Daily window checks call for a door before a laser cutting head, hung on a hood 260 mm wide and 467 mm high. From the middle of the hood's front edge at its foot, the hinge axis stands 138 mm to the right and 1 mm forward, with hinges at 80 and 395 mm; a 90 mm-wide head reaches 96 mm forward, its nozzle below the hood and its lines above; a magnetic catch, 60 mm high and flush with the edge, sits inside the left wall at 280 mm, and a safety switch behind the left edge at 140 mm wants its coded magnet 13 mm forward, held by M4 screws 64 mm apart. A laser safety pane of 244 x 124 mm shows the fibre plug at about 395 mm; stops reach 35.5 m/s², the catch holds 90 N, and 200 a year work among sparks.

Top and bottom must stay open for lines and nozzle, so the door is a plain U: one 1.5 mm DC01 sheet with two long bends, laser-cut and powder coated. Its front stands 23 mm clear of the head's foremost screws.

The left wall closes on the hood's edge; the right one stops 2 mm short beside the hinges. From the left edge a tab 60 mm high is folded inward and lands flat on the catch, so the steel of the door itself is the keeper.

With pane and magnet the door weighs about 2.6 kg. In a hard stop that pulls with 92 N at mid-width, 138 mm from the hinge. The catch, 258 mm from it, feels about 50 N of its 90.

The window is 220 x 100 mm, which leaves the pane 12 mm of lap all round. Two 4.5 mm holes in the left wall take the magnet's screws. Long edges are broken 0.3 mm.

The part in CadQuery (millimetres):

```python
"""Head door. A tab on its free edge shuts on the magnetic catch.

The origin lies 140 above the hood's foot and 1 forward of the middle of its front edge, level with the hinge axis; y runs forward and z up.
"""

import cadquery as cq

CLEARANCE = {2: 2.4, 3: 3.4, 4: 4.5, 5: 5.5, 6: 6.6, 8: 9, 10: 11}

THIN = 1.5
EDGE_BREAK = 0.3  # on cut edges that a hand meets
FINGER_GAP = 25
HOOD_W = 260
HOOD_Z0 = -140
HOOD_Z1 = 327
DOOR_D = 120
DOOR_GAP = 2
WINDOW_W = 220
WINDOW_Z0 = 205
WINDOW_Z1 = 305
DOOR_MAGNET_Y = 12
MAGNET_PITCH = 64
CATCH_Z, CATCH_L = 140, 60

side, face, tab = HOOD_W / 2, DOOR_D, -DOOR_GAP / 2  # outer faces of the sheet


def on_bend(edge):
    """Whether an edge is a line where a bend runs into a flat."""
    c = edge.Center()
    return (
        abs(abs(c.x) - (side - 2 * THIN)) < 0.01
        or abs(c.y - (face - 2 * THIN)) < 0.01
        or abs(c.y - (tab + 2 * THIN)) < 0.01
    )


door = (
    cq.Workplane("XY", origin=(0, 0, HOOD_Z0))
    .polyline(
        [
            (-side, -DOOR_GAP / 2),
            (-side, face),
            (side, face),
            (side, DOOR_GAP / 2),
            (side - THIN, DOOR_GAP / 2),
            (side - THIN, face - THIN),
            (THIN - side, face - THIN),
            (THIN - side, -DOOR_GAP / 2),
        ]
    )
    .close()
    .extrude(HOOD_Z1 - HOOD_Z0)
    .edges("|Z")
    .edges(">>Y[-2]")
    .fillet(THIN)
    .edges("|Z and >Y")
    .fillet(2 * THIN)
)

window = (
    cq.Workplane("XZ", origin=(0, DOOR_D, (WINDOW_Z0 + WINDOW_Z1) / 2))
    .rect(WINDOW_W, WINDOW_Z1 - WINDOW_Z0)
    .extrude(THIN)
    .edges("|Y")
    .fillet(6)
)
door = door.cut(window)

# bend relief
relief = cq.Workplane("XY", origin=(-side, -DOOR_GAP, CATCH_Z - (CATCH_L + 4) / 2)).box(
    THIN, DOOR_GAP + 4, CATCH_L + 4, centered=False
)
door = door.cut(relief)

catch_tab = (
    cq.Workplane("XY", origin=(0, 0, CATCH_Z - CATCH_L / 2))
    .polyline(
        [
            (-side, 10),
            (-side, tab),
            (20 - side + THIN / 2, tab),
            (20 - side + THIN / 2, tab + THIN),
            (THIN - side, tab + THIN),
            (THIN - side, 10),
        ]
    )
    .close()
    .extrude(CATCH_L)
    .edges(cq.selectors.NearestToPointSelector((THIN - side, tab + THIN, CATCH_Z)))
    .fillet(THIN)
    .edges("|Z and <X and <Y")
    .fillet(2 * THIN)
)
door = door.union(catch_tab)

magnet_holes = (
    cq.Workplane("YZ", origin=(-side, DOOR_MAGNET_Y, 0))
    .pushPoints([(0, -MAGNET_PITCH / 2), (0, MAGNET_PITCH / 2)])
    .circle(CLEARANCE[4] / 2)
    .extrude(10)
)
door = door.cut(magnet_holes)

door = (
    door.edges()
    .filter(lambda edge: edge.Length() > FINGER_GAP and not on_bend(edge))
    .chamfer(EDGE_BREAK)
)

result = door
```
